A track drive's parking brake is closed by springs and released by oil. The piston sits between the two. Depths are from the motor's pilot face, which closes the cylinder.

- Cylinder: bore 100 down to a step at 18, then 88. Oil enters at 15.5, at up to 20 MPa.
- Two disc springs in series, 80 × 41, stand on the pilot face, 8.3 high together when fitted. They push with 7.8 kN, and with about 10.5 kN when pressed 1.2 further.
- Brake pack: face at 32.2, friction discs 64 across. It needs 1.2 mm of lift to run free, by 6 MPa.
- Four 8 mm dowels on a radius of 37 stand 1 mm proud of the pack.
- A splined shaft head, 46 across, turns in the middle.
- The motor's leak oil fills the rest.
- 100 a year.

The two bores give the release force. Oil acts on the step between them, π/4 × (100² − 88²) = 17.7 cm², so 6 MPa lifts with 10.6 kN. That only just beats the springs at full lift, so the release pressure needs testing.

The piston is turned from C45, with lands of 99.9 and 87.9. Both lands and their O-ring grooves are cut in one holding, so they are concentric. The grooves squeeze a 3 mm ring by a fifth.

A recess 81 across and 7.1 deep holds the springs, which leaves the piston's back 1.2 mm from the pilot face. That face is the lift's stop. At the other end a nose 64 across and 3 long presses on the pack out to the friction discs' edge, and keeps the 87.9 land 2 mm clear of the dowels. The 48 mm bore clears the turning shaft head by 1 mm.

The model, in CadQuery:

```python
"""Brake piston. The disc springs press it on ten friction faces, which hold 3,600 N m at the sprocket; 6 MPa on its step lift it against the motor's pilot.
The motor's leak oil fills the brake's room and leaves by the motor's drain.
The pilot face is at z = -112, and z runs from it toward the pack."""

import cadquery as cq

HUB_BACK = -118
PISTON_D, PISTON_SMALL, PISTON_BORE, PISTON_PLAY, PISTON_CORD = 100, 88, 48, 0.1, 3
PISTON_L = (13, 15, 3)
PISTON_NOSE = 64
BRAKE_LIFT = 1.2
BRAKE_SPRING = (80, 41, 3, 4.15)  # DIN 2093 B 80, two in series: outside, bore, thickness, fitted height
MOTOR_PILOT = 6
PILOT_FACE = HUB_BACK + MOTOR_PILOT
PISTON_AT = PILOT_FACE + BRAKE_LIFT
PACK_AT = PISTON_AT + sum(PISTON_L)


def outline(points):
    """A closed outline through points: a half section (radius, height) to revolve."""
    return cq.Workplane("XZ").polyline(points).close()


def broken(radius, start, end, by):
    """A cylinder's contour with both edges broken; by is negative for a bore."""
    return [(radius - by, start), (radius, start + abs(by)), (radius, end - abs(by)), (radius - by, end)]


def o_ring_groove(bore, cord):
    """Floor radius and width of the groove for an O-ring that seals in a bore, squeezed a fifth."""
    return bore / 2 - 0.8 * cord, round(1.33 * cord, 1)


def grooved(bore, cord, at):
    floor, width = o_ring_groove(bore, cord)
    return outline([(floor, at - width / 2), (bore / 2, at - width / 2), (bore / 2, at + width / 2), (floor, at + width / 2)])


PISTON_STEP, PISTON_END = PISTON_AT + PISTON_L[0], PISTON_AT + PISTON_L[0] + PISTON_L[1]
PISTON_RINGS = ((PISTON_D, PISTON_AT + PISTON_L[0] / 2), (PISTON_SMALL, PISTON_END - 5))
SPRING_SEAT = PILOT_FACE + 2 * BRAKE_SPRING[3]
PISTON_OUT = [*broken((PISTON_D - PISTON_PLAY) / 2, PISTON_AT, PISTON_STEP, 0.5), *broken((PISTON_SMALL - PISTON_PLAY) / 2, PISTON_STEP - 0.5, PISTON_END, 0.5)[1:], (PISTON_NOSE / 2, PISTON_END), (PISTON_NOSE / 2, PACK_AT)]
PISTON_IN = [(BRAKE_SPRING[0] / 2 + 0.5, PISTON_AT), (BRAKE_SPRING[0] / 2 + 0.5, SPRING_SEAT), (PISTON_BORE / 2, SPRING_SEAT), (PISTON_BORE / 2, PACK_AT)]

piston = outline(PISTON_OUT + PISTON_IN[::-1]).revolve(360, (0, 0, 0), (0, 1, 0))
for bore, at in PISTON_RINGS:
    piston = piston.cut(grooved(bore, PISTON_CORD, at).revolve(360, (0, 0, 0), (0, 1, 0)))

result = piston
```
